A gas spring that balances a robot's shoulder pushes with up to 47 kN, and at each end it swings on a pin that stands out from a casting. The casting's machined face is the datum: it has a 60 mm bore 57 mm deep with an M12 thread 26 mm deep in its floor, and the spring's spherical roller bearing (50 mm bore, 28 mm wide) is centred 40 mm outside the face. From 4 mm outward the spring's eye surrounds the pin with an 80 mm opening as far as the bearing, the load swings part of the way round the pin as the arm moves but never stops, and at two to an arm the shop makes 600 a year for use indoors.

This is a cantilever: 47 kN acts 40 mm outside the face, so the pin is thickest there and well rooted. The seat is 60 mm thick and 56 mm long, with 0.06 mm of interference. A 74 mm collar bears on the face and still turns freely in the eye's 80 mm opening.

A round relief of 2 mm radius under the collar replaces a sharp corner. The pin is 56 mm thick there and the lever is 42 mm, which gives about 114 MPa of bending. 42CrMo4, quenched and tempered, carries that for long.

Beyond the collar the pin tapers to a 58 mm shoulder at 26 mm, where the 50 mm journal begins. The journal ends 0.1 mm short of the bearing's outer side, so a washer nips the inner ring. One M12 screw through a 13.5 mm hole holds washer and pin.

It is turned from both ends, and both seats are ground in one holding so that they run true.

The part in build123d (millimetres):

```python
"""Strut pin."""

from typing import NamedTuple
from build123d import *

CLEARANCE = {3: 3.4, 4: 4.5, 5: 5.5, 6: 6.6, 8: 9, 10: 11, 12: 13.5, 16: 17.5}


def outline(plane, points):
    """A polygon; a third number rounds that corner."""
    flat = [p[:2] for p in points]
    area = sum(a[0] * b[1] - a[1] * b[0] for a, b in zip(flat, flat[1:] + flat[:1]))
    with BuildSketch(plane) as s:
        Polygon(*(flat if area > 0 else flat[::-1]), align=None)
        for p in points:
            if len(p) == 3:
                fillet(s.vertices().sort_by_distance((p[0], p[1], 0))[0], p[2])
    return s.sketch


def half_section(points):
    """(radius, z) corners of a piece that is revolved about Z."""
    return outline(Plane.XZ, points)


class Turned(NamedTuple):
    """The (radius, z) corners of a turned piece's outside and of its bore, both with z rising."""
    outside: list
    inside: list

    def section(self):
        return half_section(self.outside + self.inside[::-1])


PIN_SEAT_Y, PIN_D, PIN_SEAT = -282, 60, 56  # both strut pins
STRUT_Y = -322
B22210 = (50, 90, 28)  # the sealed type
PIN_COLLAR_D, PIN_COLLAR_L, PIN_ABUTMENT_D, PIN_RELIEF_R, PIN_TIGHT = 74, 10, 58, 2, 0.06
PIN_SHOULDER = PIN_SEAT_Y - STRUT_Y - B22210[2] / 2
PIN_END = PIN_SHOULDER + B22210[2] - 0.1  # the washer nips the bearing's ring, and then bottoms on the pin


def pin_blank():
    r, seat, collar, hole = B22210[0] / 2, (PIN_D + PIN_TIGHT) / 2, PIN_COLLAR_D / 2, CLEARANCE[12] / 2
    return Turned([(seat - 1, -PIN_SEAT), (seat, 1 - PIN_SEAT), (seat, 0), (collar, 0), (collar, PIN_COLLAR_L), (PIN_ABUTMENT_D / 2, PIN_SHOULDER), (r, PIN_SHOULDER), (r, PIN_END - 1), (r - 1, PIN_END)], [(hole, -PIN_SEAT), (hole, PIN_END)])


with BuildPart() as pin:
    revolve(pin_blank().section(), Axis.Z)
    with Locations((0, 0, -PIN_RELIEF_R)):
        Torus((PIN_D + PIN_TIGHT) / 2, PIN_RELIEF_R, mode=Mode.SUBTRACT)

result = pin.part
```
